- Gives a small robot's drive wheel its grip.
- Seat: a groove in a plastic wheel, 47 mm in diameter, 8 wide, between edges 48 mm in diameter.
- Floor: about 25.5 mm below the wheel's axis; up to 1 mm more is allowed.
- Grip: a push of 0.75 N with only 1.5 N resting on the wheel, on tables and smooth floors.
- Fitted by hand, without adhesive, and replaceable. It must not turn in the groove.
- Supply 4,000 a year.

Pushing 0.75 N with 1.5 N on the wheel takes a friction of 0.5. Natural rubber reaches that on smooth floors; bare hard plastic may not.

The tyre is a plain band, so a simple two-part mould makes it. Its bore is 45 mm, and the 47 mm groove stretches it by 4 %. That grips without adhesive, yet a pupil can still pull it on by hand.

It is 8 mm wide and fills the groove from edge to edge, so it can't wander sideways. As moulded it is 51 mm across and 3 mm thick, which puts the tread well outside the wheel's 48 mm edges. Stretched on, the tread grows by about 1.8 mm in diameter. The axis then rides about 0.9 mm higher, just inside the allowance.

The outer edges are rounded to 0.5 mm.

The model, in build123d:

```python
"""Tyre. A rubber band that is stretched into the wheel's groove."""

from build123d import *

SHEET = 6
BASE_Z = 5
BASE_TOP = BASE_Z + SHEET
AXLE_H = 14.5
AXLE_Z = BASE_TOP + AXLE_H
TYRE_D, TYRE_W, TYRE_EDGE_R = 2 * AXLE_Z, 8, 0.5
TYRE_BORE = 45  # stretched by 4 % in the groove; drawn as moulded

with BuildPart() as tyre:
    Cylinder(TYRE_D / 2, TYRE_W)
    fillet(tyre.edges().filter_by(GeomType.CIRCLE), TYRE_EDGE_R)
    Hole(TYRE_BORE / 2)

result = tyre.part
```
